- The part closes one end of a resin drip tray and is the foot on which the tray slides.
- The tray is a stainless channel, 360 mm wide and 20 mm high outside, in 1.5 mm sheet. The joint must be tight against solvent.
- Datum: the cabinet floor. Door pins in the tray's path stand 9.5 mm high, and the tray's underside must clear them. The foot itself runs 123 mm to the side of the nearest pin.
- A shelf's edge above allows 36.5 mm of height.
- A full tray weighs about 9.5 kg, shared by two ends.
- 120 a year.

Closing and carrying can be done by one flat plate that reaches below the tray. It is laser cut from 2 mm 304, which welds to the stainless channel and needs no coating.

The plate is 364 mm wide and 33 mm high. It reaches 11 mm below the tray's underside, so the tray passes the 9.5 mm pins with 1.5 mm to spare. At the sides and top it stands 2 mm past the channel. The side ledges and the reach below take a continuous fillet weld from outside, down one side, along the underside and up the other, where the torch has room.

The top is 33 mm above the floor, 3.5 mm under the shelf's edge. Corners of 3 mm radius keep the foot from digging in as it slides. The load, about 47 N spread along the lower edge, is slight.

CAD program (CadQuery, mm):

```python
"""Tray end. Closes the drip tray with a seal weld, and is its runner. z = 0 is the tray's underside, 11 mm above the cabinet floor."""

import cadquery as cq

SHEET = 2
DRIP_W = 360
DRIP_H = 20
DRIP_RUNNER = 11

result = (
    cq.Workplane("XY")
    .box(DRIP_W + 4, SHEET, DRIP_RUNNER + DRIP_H + 2, centered=(True, True, False))
    .translate((0, 0, -DRIP_RUNNER))
    .edges("|Y")
    .fillet(3)
)
```
